- Hangs a glue sensor of about 3 kg under a robot's tool post, and leads glue to a stem on the same axis. 500 a year.
- Datum: the sensor's top face, heights upward; x and y from the axis.
- Post above: Ø37.96, end face at 24, three M5 threads 10 deep on Ø27 at 30°, 150° and 270°.
- Sensor below: M5 threads at (±37, −30) and (±37, 50); two 4 mm dowels at (±37, 10) stand 4 proud.
- Stem from below: M12 × 1 male thread, 15 long, Ø24 shoulder, Ø7.5 bore.
- Glue hose: M6 fitting from the +y side, 20 bar. PTFE paste seals its thread and the stem's.
- Sockets on the sensor's top begin at y −48; stay clear.
- The sensor must stay true to the stem after each removal.

Post, sensor and stem all locate on this part, so it is one piece, milled from a 6061 block and anodised.

A plate 90 by 100 mm, 8 mm thick, covers the sensor's screws and dowels; its front edge at y −40 stays 8 mm off the sockets. A Ø52 hub rises to 29 mm and takes the post in a recess 5 mm deep. The three M5 screws go up from below, with heads sunk 8 mm so that the sensor's face lies flat.

The M12 hole is drilled 18.6 mm deep. A 5 mm cross hole at 18 mm height meets it just above the stem's end and leaves 3.5 mm to the post's recess. It runs out at 90°, midway between two screws, to the M6 thread. At 20 bar the stem is pushed down with 2 MPa × 95 mm² = 190 N, which is little for M12.

The part in CadQuery (millimetres):

```python
"""Sensor mount. z = 0 lies 74 above the sensor's top face."""

from math import cos, radians, sin
import cadquery as cq

LEAD_IN = 0.5
DOWEL_FIT = 0.02
PITCH = {2: 0.4, 2.5: 0.45, 3: 0.5, 4: 0.7, 5: 0.8, 6: 1, 8: 1.25, 12: 1}  # M12 is a fine thread
CLEAR = {2: 2.4, 2.5: 2.9, 3: 3.4, 4: 4.5, 5: 5.5, 6: 6.6, 8: 9}
STALK_D = 38
STALK_END = -50
STALK_PCD = 27
STALK_ANGLES = (30, 150, 270)
STALK_SINK = 8
MOUNT_W, MOUNT_FRONT, MOUNT_BACK, MOUNT, MOUNT_ROUND, HUB_D, HUB_TOP = 90, -40, 60, 8, 6, 52, -45
MOUNT_SCREWS = [(x, y) for x in (-37, 37) for y in (-30, 50)]
MOUNT_DOWEL = 4
MOUNT_DOWEL_OUT = 4
MOUNT_DOWELS = [(-37, 10), (37, 10)]
GLUE_Z = -56  # the glue's inlet, M6, for the hose from the cell's dosing valve
SENSOR_TOP = -74
STEM_THREAD = 15


def polar(r, angle):
    return (r * cos(radians(angle)), r * sin(radians(angle)))


def rod(d, z0, z1, at=((0, 0),), plane="XY", origin=(0, 0, 0)):
    return (
        cq.Workplane(plane, origin=origin)
        .workplane(offset=z0)
        .pushPoints(list(at))
        .circle(d / 2)
        .extrude(z1 - z0)
    )


def tap_depth(size, engaged):
    return engaged + 1.6 * PITCH[size]


def drill_depth(size, tapped_depth):
    return tapped_depth + 2 * PITCH[size]


def tap_drill(size):
    return round(size - PITCH[size] - 0.001, 2 if size < 3 else 1)


def tapped(size, z, depth):
    """A blind tapped hole upward from z."""
    return rod(size, z, z + depth).union(rod(tap_drill(size), z, z + drill_depth(size, depth)))


def reamed(d, z, depth, at):
    """Blind dowel holes upward from z, drilled 1 deeper."""
    return rod(d, z, z + depth, at).union(rod(round(d - 0.2, 1), z, z + depth + 1, at))


stalk_screws = [polar(STALK_PCD / 2, a) for a in STALK_ANGLES]

stalk_seat = (
    cq.Workplane("XZ")
    .polyline([
        (0, STALK_END),
        (STALK_D / 2, STALK_END),
        (STALK_D / 2, HUB_TOP - LEAD_IN),
        (STALK_D / 2 + LEAD_IN, HUB_TOP),
        (0, HUB_TOP),
    ])
    .close()
    .revolve(360, (0, 0), (0, 1))
)

result = (
    cq.Workplane("XY", origin=(0, (MOUNT_FRONT + MOUNT_BACK) / 2, SENSOR_TOP))
    .rect(MOUNT_W, MOUNT_BACK - MOUNT_FRONT)
    .extrude(MOUNT)
    .edges("|Z")
    .fillet(MOUNT_ROUND)
    .union(rod(HUB_D, SENSOR_TOP, HUB_TOP))
    .cut(stalk_seat)
    .cut(rod(CLEAR[5], SENSOR_TOP, HUB_TOP, MOUNT_SCREWS + stalk_screws))
    .cut(rod(9.5, SENSOR_TOP, SENSOR_TOP + STALK_SINK, stalk_screws))
    .cut(reamed(MOUNT_DOWEL + DOWEL_FIT, SENSOR_TOP, MOUNT_DOWEL_OUT + 0.5, MOUNT_DOWELS))
    .cut(tapped(12, SENSOR_TOP, tap_depth(12, STEM_THREAD)))
    .cut(rod(tap_drill(6), 0, HUB_D / 2, plane="ZX", origin=(0, 0, GLUE_Z)))
    .cut(rod(6, HUB_D / 2 - 10, HUB_D / 2, plane="ZX", origin=(0, 0, GLUE_Z)))
)
```
